A track wheel turns on two sealed bearings round a fixed axle, between two steel legs. This piece fills the space between a bearing and a leg. Distances are from the wheel's middle.
- Bearing's outer face at 23 mm. Press only on the inner ring, 17 mm bore and 24 mm across; the seal and outer ring turn.
- The hub, which also turns, has a mouth 39.98 mm across that reaches out to 29 mm.
- Leg's face at 32 mm, with a hole or a long slot 17.3 mm wide.
- Axle: 16.97 mm, pushed through last. Until then the piece must stay in place by itself, close enough to the axis for the axle to enter.
- The wheel is lowered between the legs with its spacers in, so leave 0.3 mm at the leg.
- Where the leg has a hole, an M10 bolt clamps the stack with about 20 kN. At a slot, the bolt clamps a tension bracket to the end of a longer axle, and the spacers stay loose.
- Wet and muddy.
- 4,800 a year.

The two ends want different diameters. Toward the bearing, a nose 22 mm across and 1.5 mm long touches the inner ring alone and holds the rest clear of the seal. Toward the leg, a foot 39 mm across spans the 17.3 mm slot with metal to spare on both sides.

The foot also solves the fitting problem. It lies in the hub's mouth with 0.49 mm of room all round, so it cannot drop far before the axle comes, and the 17.5 mm bore has chamfered ends to lead the axle in.

The foot needs that much room once the wheel turns. The spacer hangs on the axle (17.5 − 16.97) / 2 = 0.265 mm low, and the axle lies up to 0.015 mm low in the bearing, so 0.49 − 0.28 = 0.21 mm is left under the foot. A foot 39.4 mm across would sit closer to the axis before the axle comes, but it would keep only 0.01 mm, and with ordinary turning tolerances the hub would rub on it. At 39 mm the axle has to lift the spacer by 0.49 − 0.265 = 0.225 mm as it enters, which the bore's 0.3 mm chamfer allows.

Length is 32 − 23 − 0.3 = 8.7 mm. Clamping bears on the nose's ring, about 102 mm² inside its chamfers, at 196 MPa, which cold-drawn free-cutting steel carries. That steel also suits 4,800 pieces a year turned from bar, and zinc plating keeps off rust. A 1 mm chamfer on the foot's outer rim eases the drop between the legs.

The model, in OpenSCAD:

```openscad
// Axle spacer. Its nose bears on the inner ring; its foot lies in the mouth of the hub, which carries it until the axle is in, and bridges the slot in the leg. The origin is the middle of the nose's face, 23 mm from the wheel's middle; z runs toward the leg.

$fn = 96;

PLATE = 4;
WHEEL_HUB_L = 58;
BEAM_W = 72;
RECESS = 6;
STACK_PLAY = 0.3;
SPACER_D = 22;
SPACER_BORE = 17.5;
SPACER_FOOT_D = 39;  // the foot clears the turning hub, though it hangs up to 0.28 low in it
SPACER_NOSE = 1.5;
SPACER_EDGE = 0.3;
SPACER_LEAD = 1;
BEARING_FACE = WHEEL_HUB_L / 2 - RECESS;
SPACER_L = BEAM_W / 2 - PLATE - STACK_PLAY - BEARING_FACE;

module spacer() {
    rotate_extrude()
        polygon([
            // nose
            [SPACER_BORE / 2 + SPACER_EDGE, 0],
            [SPACER_D / 2 - SPACER_EDGE, 0],
            [SPACER_D / 2, SPACER_EDGE],
            [SPACER_D / 2, SPACER_NOSE],
            // foot
            [SPACER_FOOT_D / 2, SPACER_NOSE],
            [SPACER_FOOT_D / 2, SPACER_L - SPACER_LEAD],
            [SPACER_FOOT_D / 2 - SPACER_LEAD, SPACER_L],
            // bore
            [SPACER_BORE / 2 + SPACER_EDGE, SPACER_L],
            [SPACER_BORE / 2, SPACER_L - SPACER_EDGE],
            [SPACER_BORE / 2, SPACER_EDGE]
        ]);
}

spacer();
```
